Design the gear on a servo motor's shaft that turns a robot about its foot. The shaft is 22 mm in diameter with a 6 mm key, runs 17 mm from its shoulder to its end, and has an M8 thread in the end.

The mating wheel is hardened, with 110 teeth of module 1.5. Its axis is 105 mm from the shaft's, and its 16 mm face begins 1 mm from the shaft's shoulder. The motor gives 7.2 N m continuously and 21.6 N m at peak, reverses constantly and runs up to 4,400 rpm in a greased room. Yearly quantity: 600.

Axes 105 mm apart and 110 teeth leave 30 teeth for this gear. It's 18 mm wide, so it overlaps the wheel by 1 mm at each end and small errors in height don't shorten the contact.

That width also stands 1 mm past the shaft's end. A washer and the M8 screw therefore clamp the gear against the shoulder, and the key only has to carry torque.

At peak the teeth carry 21.6 / 0.0225 = 960 N, about 110 MPa in bending over the wheel's 16 mm. That is modest, but at 4,400 rpm against a hardened wheel a soft gear would wear. So it's 16MnCr5, turned, broached, hobbed and case-hardened, with the bore ground afterwards to remove distortion.

Between the keyway's corners and the tooth roots 6.5 mm of steel remains. Each tooth is thinned by 0.075 mm for running clearance.

The model, in build123d:

```python
"""J1 pinion."""

import math
from dataclasses import dataclass
from build123d import *

LEAD = 0.5  # lead-in chamfers
PLAY = 0.04  # added to the keyway's width
WAYS = {"+X": Vector(1, 0, 0), "-X": Vector(-1, 0, 0), "+Y": Vector(0, 1, 0), "-Y": Vector(0, -1, 0), "+Z": Vector(0, 0, 1), "-Z": Vector(0, 0, -1)}


def spot(way, level, u=0, v=0):
    """The point at that level along an axis; u and v are the other two coordinates, in the order x, y, z."""
    return Vector(*{"X": (level, u, v), "Y": (u, level, v), "Z": (u, v, level)}[way[1]])


def on(way, level, points=((0, 0),)):
    """Places on a face, each with its z pointing out of the face."""
    return [Plane(spot(way, level, *p), x_dir=spot(way, 0, 1, 0), z_dir=WAYS[way]).location for p in points]


def polar(radius, angle, centre=(0, 0)):
    return centre[0] + radius * math.cos(math.radians(angle)), centre[1] + radius * math.sin(math.radians(angle))


def circle_of(pcd, count, start=0, centre=(0, 0)):
    return [polar(pcd / 2, start + 360 * k / count, centre) for k in range(count)]


def outline(*corners):
    """A face through corners (u, v) or (u, v, radius)."""
    points, ends = [Vector(c[0], c[1]) for c in corners], []
    for k, c in enumerate(corners):
        here = points[k]
        a, b = (points[k - 1] - here).normalized(), (points[(k + 1) % len(points)] - here).normalized()
        radius, half = c[2] if len(c) > 2 else 0, math.acos(a.dot(b)) / 2
        ends.append((here + a * (radius / math.tan(half)), here + (a + b).normalized() * (radius / math.sin(half) - radius), here + b * (radius / math.tan(half))))
    return closed(ends)


def closed(arcs):
    """A face from arcs (start, middle, end) and the straight lines between them."""
    edges = []
    for (start, middle, end), after in zip(arcs, arcs[1:] + arcs[:1]):
        if (start - end).length > 1e-6:
            edges.append(Edge.make_three_point_arc(start, middle, end))
        if (after[0] - end).length > 1e-6:
            edges.append(Edge.make_line(end, after[0]))
    return Face(Wire(edges))


def oblong(u0, u1, v0, v1, radius=0):
    return outline((u0, v0, radius), (u1, v0, radius), (u1, v1, radius), (u0, v1, radius))


def disc(d, at=(0, 0)):
    return Face(Wire.make_circle(d / 2, Plane((*at, 0))))


def drawn(way, level, face):
    """The face, laid at that level and looking along the way, ready to be extruded."""
    face = Pos(spot(way, level)) * ({"X": Plane.YZ, "Y": Plane.XZ, "Z": Plane.XY}[way[1]] * face)
    return face if face.normal_at().dot(WAYS[way]) > 0 else -face


def gear_outline(module, teeth, backlash):
    """Involute teeth of 20 degrees, one of them on +x."""
    pitch_r = module * teeth / 2
    base, tip, root = pitch_r * math.cos(math.radians(20)), pitch_r + module, pitch_r - 1.25 * module
    involute = lambda r: math.tan(a := math.acos(min(base / r, 1))) - a
    half = lambda r: math.degrees((math.pi * module / 2 - backlash) / (2 * pitch_r) + involute(pitch_r) - involute(r))
    foot, arcs = root + 0.25 * module, []
    for k in range(teeth):
        at = lambda r, side, more=0: Vector(*polar(r, 360 * k / teeth + side * (half(r) + math.degrees(more / r))))
        arcs += [(at(root, -1, 0.2 * module),) * 3, (at(foot, -1), at(pitch_r, -1), at(tip, -1)), (at(tip, 1), at(pitch_r, 1), at(foot, 1)), (at(root, 1, 0.2 * module),) * 3]
    return closed(arcs)


@dataclass
class Turned:
    """A round piece along z: steps (diameter, from, to) outside and inside; every outer corner has a lead-in."""
    outside: list
    inside: list = ()
    grooves: list = ()

    def contour(self, steps, sign):
        """Points (z, radius) along the steps; sign is 1 outside and -1 inside."""
        points = []
        for k, (d, z0, z1) in enumerate(steps):
            r = d / 2
            for z, into, j in ((z0, 1, k - 1), (z1, -1, k + 1)):
                rise = sign * (r - steps[j][0] / 2) if 0 <= j < len(steps) else r
                lead = LEAD if rise > 2 * LEAD else rise if 0 < rise < 1.2 * LEAD else 0  # a low shoulder stays square
                points += [(z, r - sign * lead), (z + into * lead, r)][::into]
        return list(dict.fromkeys((round(z, 6), round(r, 6)) for z, r in points))

    def section(self):
        ends = self.outside[0][1], self.outside[-1][2]
        bore = self.contour(self.inside, -1) if self.inside else [(z, 0) for z in ends]
        face = Face(Wire.make_polygon([(r, 0, z) for z, r in self.contour(self.outside, 1) + bore[::-1]]))
        for d, z0, z1 in self.grooves:
            face = face.cut(Face(Wire.make_polygon([(d / 2, 0, z0), (d, 0, z0), (d, 0, z1), (d / 2, 0, z1)])))
        return face


@dataclass
class Gear:
    module: float
    teeth: int
    z0: float
    z1: float

    @property
    def tip(self):
        return self.module * (self.teeth + 2)

    @property
    def width(self):
        return self.z1 - self.z0

    @property
    def backlash(self):
        return 0.05 * self.module

    def gaps(self):
        return drawn("+Z", self.z0, Face(disc(self.tip + 2).outer_wire(), [gear_outline(self.module, self.teeth, self.backlash).outer_wire()]))


@dataclass
class Servo:
    """AC servo motor with brake and absolute encoder, named by rated torque and top speed: flange on z = 0, shaft to -z, plug to -x."""
    name: str
    side: float
    corner: float  # across the flange's corners
    flange: float
    pcd: float
    screw: int
    pilot: float
    shaft: float
    shaft_l: float
    key: float  # 0: a flat
    stator_l: float
    brake_l: float
    encoder_d: float
    encoder_l: float
    kg: float

    def screws(self, at=(0, 0)):
        return circle_of(self.pcd, 4, 45, at)

    @property
    def pilot_h(self):
        return 3.5 if self.key else 2.5

    @property
    def plug(self):
        """Height, width, and the level of its middle."""
        return min(self.side / 5, 16), min(self.side / 2.5, 40), 0.62 * self.stator_l

    @property
    def back(self):
        return self.stator_l + self.brake_l

    @property
    def ring(self):
        """Bore of the O-ring in its flange."""
        return round(self.pilot) + 6


J1_SERVO = Servo("AC servo motor 200 V 1.5 kW, 7.2 N m, 5000 rpm, brake 24 V 12 N m, absolute encoder", 130, 165, 12, 145, 8, 110, 22, 32, 6, 96, 34, 66, 26, 8.2)
J1_PINION = Gear(1.5, 30, 0, 18)
KEYWAY = {4: 1.8, 6: 2.8, 8: 3.3}  # depth in the hub, DIN 6885


def keyway(bore, key, play=PLAY):
    return oblong(0, bore / 2 + KEYWAY[key], -(key + play) / 2, (key + play) / 2)


J1_PINION_BLANK = Turned([(J1_PINION.tip, 0, J1_PINION.z1)], [(J1_SERVO.shaft, 0, J1_PINION.z1)])


def at(frame, way, level, point=(0, 0)):
    return frame * on(way, level, [point])[0]


with BuildPart() as pinion:
    revolve(J1_PINION_BLANK.section(), axis=Axis.Z)
    extrude(J1_PINION.gaps(), amount=J1_PINION.width, mode=Mode.SUBTRACT)
    extrude(keyway(J1_SERVO.shaft, J1_SERVO.key), amount=J1_PINION.z1, mode=Mode.SUBTRACT)

result = pinion.part
```
